Cover for the front and both sides of an indoor robot's base. Datum: x and y from the base's middle (y rearward), z from the floor plate's top.

- Outside width 360; front at y −270; rear panels' inner face at y 268.5.
- Floor plate: M4 screws from below at x ±165, y −150, 125, 245.
- Lids at z 247: M3 screws from above at x ±170, y −188, −140, 20, 230.
- Rear panels: M4 screws at x ±168, z 25, 155, 195, 229.
- A scanner needs z 170 to 220 open across the front, and along both sides to y −27. A steel floor is welded in under this opening, and a steel roof over it, which closes the front above.
- Camera openings at z 48: diameters 14, 16, 7, 16, 14 at x −60, −38, 12, 38, 60.
- Tyres reach x ±162.5, caster nuts x ±168.
- Posts carry the lids; this cover takes knocks and mist.
- 500 yearly.

One blank of 1.5 mm DC01 makes front and sides, so no upright seam shows at the front corners below the scanner's opening. Above it the roof's front is welded between the sides, and these two seams, 27 high, are ground flush. The blank is laser-cut and flanged on the brake, and last the two front corners are bent round a 32 mm bar, to 18 mm outside radius. Mild steel welds readily to the scanner's floor and roof, and powder coat keeps the mist off.

Flanges 22 mm wide at top and rear stiffen the edges and hold clinch nuts, since 1.5 mm is too thin to tap. The bottom flange has less room. It is 10.5 wide, which clears the tyres by 7 mm and the caster nuts by 1.5. Only at its six screws does it widen to 24, in short tabs.

The front's lower edge has no screw, and no flange, which would catch the camera as this cover is lowered. Left free over 324 mm, it wouldn't take knocks: some 40 N at its middle would push the wall against the camera, which stands 1.5 behind it, and a slot 5.5 wide would be open between wall and floor plate. So the front runs 3 mm lower between the corners, as a lip before the floor plate's edge. The lip needs that edge close behind it, and the plate ends at y −263 and x ±173. Its designer is asked to bring it 5 mm further out along the front and round both front corners, to y −268, and to x ±178 as far back as y −235. That leaves 0.5 for coating and fitting, and the plate then backs the wall. Held along all four edges, the wall bends by 1 mm before the camera under some 200 N, and 1 mm is what the gap of 0.5 leaves of the 1.5. A harder blow still reaches the camera.

Above the scanner's opening each side runs forward as a strip 27 high and 243 long. These strips are limp until the roof is welded between them. Edges that a hand meets are broken by 0.3 before coating.

CAD program (CadQuery, mm):

```python
"""Body shell. Front and both sides in one sheet, with flanges for deck, floor plate and rear panel."""

import math
import cadquery as cq

SIDES = (1, -1)


def both(x, *ys):
    """Places at +x and -x, for each y."""
    return [(s * x, y) for s in SIDES for y in ys]


SKIN = 1.52
PLATE = 3.04
BEND_R = 1.6
SETBACK = SKIN + BEND_R
EDGE_BREAK = 0.3  # on edges that a hand meets; sheets that are too large to tumble get it by brushing in the flat
CLINCH = {3: (4.2, 6.3, 1.5), 4: (5.4, 7.9, 2), 5: (6.4, 8.7, 2), 6: (8.7, 11, 4)}  # self-clinching nuts: hole, body, height
BASE_W, BASE_L = 360, 540
SKIRT_Z, DECK_Z, CORNER_R = 100, 350, 18
SLOT_Z, BROW_Z, SLOT_END_Y = 270, 320, -27
HALF_W, FRONT_Y, REAR_Y = BASE_W / 2, -BASE_L / 2, BASE_L / 2
LID_Z = DECK_Z - PLATE
SHELL_H = LID_Z - SKIRT_Z
FLANGE_W = 22
SILL_W = 10.5
EYE_Z = 148
EYES = [(-60, 14), (-38, 16), (12, 7), (38, 16), (60, 14)]  # x and diameter of the depth camera's openings
BROW_SCREWS, DECK_SCREWS = both(170, -188), both(170, -140, 20, 230)
SHELL_TABS_X, SHELL_TABS_Y = 165, (-150, 125, 245)
SHELL_SCREWS = both(SHELL_TABS_X, *SHELL_TABS_Y)
DOOR_H = 177
DOOR_SCREWS, PANEL_SCREWS = both(168, 25, DOOR_H - 22), both(168, DOOR_H + 18, SHELL_H - 18)  # x and height on the rear wall
REAR_SCREWS = DOOR_SCREWS + PANEL_SCREWS


def flange(start, end, out, toward, length=0, r=BEND_R, outline=None):
    """Bends a leg off the edge start-end of a sheet's outer face. The sheet runs along out and folds toward its inner side.
    The edge runs along out x toward. length: the leg's flat; outline: its shape as (along the edge, along the leg)."""
    start, end = cq.Vector(start), cq.Vector(end)
    width, setback = (end - start).Length, r + SKIN
    outline = outline or [(0, 0), (width, 0), (width, length), (0, length)]
    bend = (
        cq.Workplane(cq.Plane(start, toward, out))
        .rect(SKIN, width, centered=False)
        .revolve(90, (setback, 0), (setback, 1))
    )
    leg = (
        cq.Workplane(cq.Plane(start + (out + toward) * setback, toward, out))
        .polyline([(v, u) for u, v in outline])
        .close()
        .extrude(-SKIN)
    )
    return bend.union(leg)


def break_edges(sheet, t, size):
    """Chamfers the cut edges on both faces of a sheet that is t thick, all but its bend reliefs."""
    solid = sheet.val()

    def is_cut(edge):
        middle = edge.positionAt(0.5)
        normals = [face.normalAt(middle) for face in edge.ancestors(solid, "Face").Faces()]
        return edge.Length() > 4 * t and normals[0].getAngle(normals[-1]) > math.radians(45)

    return sheet.edges().filter(is_cut).chamfer(size)


X, Y, Z = cq.Vector(1, 0, 0), cq.Vector(0, 1, 0), cq.Vector(0, 0, 1)

front_h, brow = SLOT_Z - SKIRT_Z, BROW_Z - SKIRT_Z
tangent, rear, top = FRONT_Y + CORNER_R, REAR_Y - SKIN - SETBACK, SHELL_H - SETBACK
sill, stop = tangent + 12, rear - 2
side = [(tangent, 0), (sill - 2, 0), (sill - 2, SETBACK + 1.5), (sill, SETBACK + 1.5), (sill, SETBACK), (rear, SETBACK), (rear, top),
        (FRONT_Y, top), (FRONT_Y, brow), (SLOT_END_Y, brow), (SLOT_END_Y, front_h), (tangent, front_h)]
wide, narrow = FLANGE_W + 2 - SETBACK, SILL_W - SETBACK  # the sill is narrow where it passes wheels and casters
tabs = [(y + dy - sill, v) for y in SHELL_TABS_Y[::-1] for dy, v in ((14, narrow), (12, wide), (-12, wide), (-14, narrow))]

# One side with its corner and flanges
corner = HALF_W - CORNER_R
wall = flange((corner, FRONT_Y, 0), (corner, FRONT_Y, front_h), X, Y, r=CORNER_R - SKIN, outline=[(z, y - tangent) for y, z in side])
wall = wall.union(flange((HALF_W, stop, top), (HALF_W, FRONT_Y + 2, top), Z, -X, FLANGE_W - SETBACK))
wall = wall.union(flange((HALF_W, sill, SETBACK), (HALF_W, stop, SETBACK), -Z, -X,
                         outline=[(0, 0), (stop - sill, 0), (stop - sill, narrow), *tabs, (0, narrow)]))
wall = wall.union(flange((HALF_W, rear, SETBACK + 2), (HALF_W, rear, top - 2), Y, -X, FLANGE_W - SETBACK))

shell = (
    cq.Workplane("XY", origin=(0, FRONT_Y, 0))
    .box(2 * corner, SKIN, front_h, centered=(True, False, False))
    .union(wall)
    .union(wall.mirror("YZ"))
)
for x, d in EYES:
    shell = shell.cut(cq.Workplane("XZ", origin=(x, FRONT_Y, EYE_Z - SKIRT_Z)).circle(d / 2).extrude(-SKIN))
shell = break_edges(shell, SKIN, EDGE_BREAK)

# lip before the floor plate's edge, which backs it; it stops short of the corners' bends
lip = cq.Workplane("XY", origin=(0, FRONT_Y, -PLATE)).box(2 * (corner - 2), SKIN, PLATE + SKIN, centered=(True, False, False))
shell = shell.union(lip).edges("|X and <Z").chamfer(EDGE_BREAK)

deck_holes = (
    cq.Workplane("XY", origin=(0, 0, SHELL_H))
    .pushPoints(BROW_SCREWS + DECK_SCREWS)
    .circle(CLINCH[3][0] / 2)
    .extrude(-SKIN)
)
floor_holes = cq.Workplane("XY").pushPoints(SHELL_SCREWS).circle(CLINCH[4][0] / 2).extrude(SKIN)
rear_holes = (
    cq.Workplane("XZ", origin=(0, REAR_Y - SKIN, 0))
    .pushPoints(REAR_SCREWS)
    .circle(CLINCH[4][0] / 2)
    .extrude(SKIN)
)

result = shell.cut(deck_holes).cut(floor_holes).cut(rear_holes)
```
